- Job: lead dust and air under a docking ramp, from the port below a parked robot vacuum to a vertical riser.
- Datum: x from where the parked wheels touch the ramp (2.4 ahead of their axle) toward the tower, y to the left, z from the floor, in mm.
- Below: a PC-ABS V0 base plate, top at z 4, with a removable floor panel. A tongue on the plate, 1.2 high, places the duct for joining and stands 0.1 inside its walls. The joint must stay airtight for life.
- Port: a rubber seal with a bore of 27.7 × 53.7, centred at x −42.9, y −64.
- Above: the ramp's underside, rising straight from z 14.7 at x −61.5 to 20.7 at x 24.8, where it steps down to 19.2, then rising straight to 27.4 at x 141.
- Riser: tube of 34 bore and 38 outside, upright at x 212, y −102, foot at z 27.
- A liner's foot is screwed down at x 198, y −66, z 35, with a 2.9 thread-forming screw.
- Airway at least 650 mm² throughout; 20 kPa suction when blocked.
- A 230 V power module is close by.
- 40,000 a year.

The ramp leaves little height at the port, so the duct is wide there and narrows as it gains height. It is an open-bottomed channel, 68 mm wide outside at the port and 50 mm further on. Just past the port the inside is 10.8 × 64 = 690 mm²; at x 60 it is 15.6 × 46 = 720 mm².

The roof follows the ramp's underside 0.3 mm below it, so little height is wasted. Only from x 0 to the step at x 24.8 does the gap grow, to 1.8 mm, and there the airway is over 800 mm². Side walls are 2 mm and the roof 1.8 mm. At 20 kPa the widest roof sees about 0.5 × 0.02 × 64² / 1.8² = 13 MPa, which is safe.

I injection-mould it in PC-ABS V0: flame-retardant beside the mains, and the same plastic as the base, so it welds. With the bottom open, one straight pull forms channel, port and spigot.

The spigot is 33.9 mm across at its foot and tapers over 16 mm, so the riser slips on and glues. Its bore narrows by draft from 30.4 to 30.0 mm and keeps 707 mm². A 6 mm boss takes the liner's screw.

The part in FreeCAD (millimetres):

```python
"""Dirt duct. A channel that is welded on the base, from the port to the riser"""

import math
import FreeCAD as App
import Part
from FreeCAD import Vector

THIN = 1.8
THICK = 3.5
DRAFT = 0.6
LEAN = math.tan(math.radians(DRAFT))
FIXING = {2.9: (2.3, 3.2, 6.0)}
CHUTE = (-56, -17.5, -90, -38)
MOUTH = (CHUTE[0], -30, *CHUTE[2:])
RAMP_PITCH, RAMP_RISE = 4, 21  # the robot's floor: nose up, and its height under the wheels
BASE_TOP = 4
RAMP_KNEE = -62
RISER = (212, -102)
RISER_D = (34, 38)
SPIGOT_BORE = 30.4
DUCT_TOP, DUCT_Y, OVER_DUCT = 27, (-98, -30), 2  # the ramp is thinned to 2 over the duct's wide end, which is 10.8 high inside just past the port
LINER_FEET, LINER_SEAT = [(198, 70), (198, -66)], 35
UP = Vector(0, 0, 1)


def outline(corners, r, z, inset=0):
    """A wire of straight sides at height z, its corners (x, y) counterclockwise and rounded by r, then moved inwards by the inset."""
    points = [Vector(x, y, z) for x, y in corners]
    arcs = []
    for k, at in enumerate(points):
        back = (points[k - 1] - at).normalize()
        on = (points[(k + 1) % len(points)] - at).normalize()
        half = back.getAngle(on) / 2
        reach = r / math.tan(half)
        middle = at + (back + on).normalize() * (r / math.sin(half) - r)
        in_before, in_after = UP.cross(back * -1), UP.cross(on)
        in_middle = (in_before + in_after).normalize()
        arcs.append((at + back * reach + in_before * inset, middle + in_middle * inset, at + on * reach + in_after * inset))
    edges = []
    for arc, following in zip(arcs, arcs[1:] + arcs[:1]):
        edges.append(Part.Arc(*arc).toShape())
        edges.append(Part.LineSegment(arc[2], following[0]).toShape())
    return Part.Wire(edges)


def prism(corners, r, z0, z1):
    """The outline extruded from z0 to z1; it narrows from z0 by the draft."""
    return Part.makeLoft([outline(corners, r, z0), outline(corners, r, z1, LEAN * abs(z1 - z0))], True, True)


def cone(place, r0, z0, r1, z1):
    """An upright cone with radius r0 at z0 and r1 at z1, above z0."""
    return Part.makeCone(r0, r1, z1 - z0, Vector(place[0], place[1], z0))


def ramp_z(x):
    return RAMP_RISE + x * math.tan(math.radians(RAMP_PITCH))


def port_outline(grow):
    """So far outside the bore of the port's seal. Gives the corners and their radius."""
    x0, x1, y0, y1 = MOUTH
    g = 0.85 + grow
    return [(x0 - g, y0 - g), (x1 + g, y0 - g), (x1 + g, y1 + g), (x0 - g, y1 + g)], 1.8 + grow


def duct_plan(t):
    """The corners of the duct and their radius, inside a wall of t."""
    (x, y), (y0, y1), end = RISER, DUCT_Y, RAMP_KNEE + 0.5
    return [
        (end + t, y0 + t),
        (165 + t / 2, y0 + t),
        (188 + t / 2, y - 22 + t),
        (x + 22 - t, y - 22 + t),
        (x + 22 - t, y + 22 - t / 2),
        (190 - t / 2, -48 - t),
        (60 - t / 4, -48 - t),
        (20 - t / 4, y1 - t),
        (end + t, y1 - t),
    ], 5 - t


def duct_roof(t):
    """All that lies under the duct's roof, which follows the ramp."""
    line = [(x, ramp_z(x) - wall - 0.3) for x, wall in ((-70, OVER_DUCT), (0, OVER_DUCT), (22, THICK))] + [(141, DUCT_TOP), (250, DUCT_TOP)]
    profile = [(-70, 0)] + [(x, z - t) for x, z in line] + [(250, 0), (-70, 0)]
    face = Part.Face(Part.makePolygon([Vector(x, -250, z) for x, z in profile]))
    return face.extrude(Vector(0, 500, 0))


r, bore, top = RISER_D[0] / 2 - 0.03, SPIGOT_BORE / 2, DUCT_TOP + 16

part = prism(*duct_plan(0), BASE_TOP, 40).common(duct_roof(0))
spigot = cone(RISER, r, DUCT_TOP, r - 15 * LEAN, top - 1)
spigot = spigot.fuse(cone(RISER, r - 15 * LEAN, top - 1, r - 1, top))
part = part.fuse(spigot).removeSplitter()
part = part.cut(prism(*duct_plan(2), BASE_TOP, 40).common(duct_roof(THIN)))
part = part.cut(cone(RISER, bore, DUCT_TOP - 3, bore - LEAN * (top - DUCT_TOP + 3), top))

# Boss with a cored hole for a thread-forming screw, with a lead-in
foot, seat = LINER_FEET[1], LINER_SEAT + 0.05
boss_r, pilot_r = FIXING[2.9][2] / 2, FIXING[2.9][0] / 2
taper = LEAN * (seat - DUCT_TOP)
part = part.fuse(cone(foot, boss_r + taper, DUCT_TOP, boss_r, seat)).removeSplitter()
part = part.cut(cone(foot, pilot_r - taper, DUCT_TOP, pilot_r, seat - 0.3))
part = part.cut(cone(foot, pilot_r, seat - 0.3, pilot_r + 0.4, seat + 0.1))

port = prism(*port_outline(-0.1), 25, 8)
part = part.cut(port.translated(Vector(OVER_DUCT * math.sin(math.radians(RAMP_PITCH)), 0, 0)))

result = part.removeSplitter()
Part.show(result)
```
